This plate closes the motor-side end of a dry vane pump's chamber. It is clamped between a flat aluminium shield and the ground face of an iron cylinder. A steel rotor, 49 mm in diameter, turns beside it at 2,800 rpm with 0.04 end clearance and may touch it; graphite vanes slide over it too. There is no oil, and it reaches 80 °C.

From the shaft's centre, y up: the shaft is 11.97 in diameter. The chamber is 56 in diameter, centred at y = -3.43. M5 screws pass at (±28, ±40), (0, 44) and (0, -40), and 4 mm dowels at (-14, 42) and (14, -40). The cylinder's face, without its cooling ribs, is about 71.5 wide from y = -48 to 15 and 103.5 wide from there to 55. The cylinder is shifted slightly to set its gap before the dowels are reamed.

Running dry against steel, with an occasional touch, points to graphite: it lubricates itself and won't seize. It is brittle, so the plate is only ever squeezed between two flat faces. It is 3 mm thick, milled to outline and ground on both sides, since any unevenness comes straight off the 0.04 clearance.

The outline stays 0.8 to 1 mm inside the cylinder's face. Metal then backs the whole clamped border on both sides, and the edges are guarded from knocks.

The shaft hole is 12.6, 0.3 clear all round. All eight holes for screws and dowels are 5.5. Around the 4 mm dowels that leaves 0.75, so the cylinder can be moved and the dowels never bear on graphite. The plate has no ports.

The part in CadQuery (millimetres):

```python
"""Inner plate."""

import cadquery as cq

SHAFT_D = 12
BLOCK_W = 104
BLOCK_LOW = 15
BLOCK_TOP = 55
BODY_W = 72
BODY_LOW = -48
PLATE_T = 3
HEAD_SCREWS = [(x, y) for x in (-28, 28) for y in (-40, 40)]
CYLINDER_SCREWS = [(0, 44), (0, -40)]
DOWELS = [(-14, 42), (14, -40)]


def rounded(corners):
    """A plate through corners (x, y, radius), counter-clockwise."""
    plate = cq.Workplane("XY").polyline([c[:2] for c in corners]).close().extrude(PLATE_T)
    for x, y, r in corners:
        plate = plate.edges(cq.selectors.NearestToPointSelector((x, y, PLATE_T / 2))).fillet(r)
    return plate


def plate_outline():
    """The plate stays 0.8 to 1 inside the cylinder's face: metal backs its clamped border on both sides, and guards its edges."""
    root, tip = BODY_W / 2 - 1, BLOCK_W / 2 - 1
    half = [(root, BODY_LOW + 1, 4), (root, BLOCK_LOW + 1, 4), (tip, BLOCK_LOW + 1, 3), (tip, BLOCK_TOP - 1, 4)]
    return rounded(half + [(-x, y, r) for x, y, r in reversed(half)])


INNER_HOLES = (([(0, 0)], SHAFT_D + 0.6), (HEAD_SCREWS + CYLINDER_SCREWS + DOWELS, 5.5))

result = plate_outline()
for places, d in INNER_HOLES:
    result = result.faces(">Z").workplane(origin=(0, 0, PLATE_T)).pushPoints(places).hole(d)
```
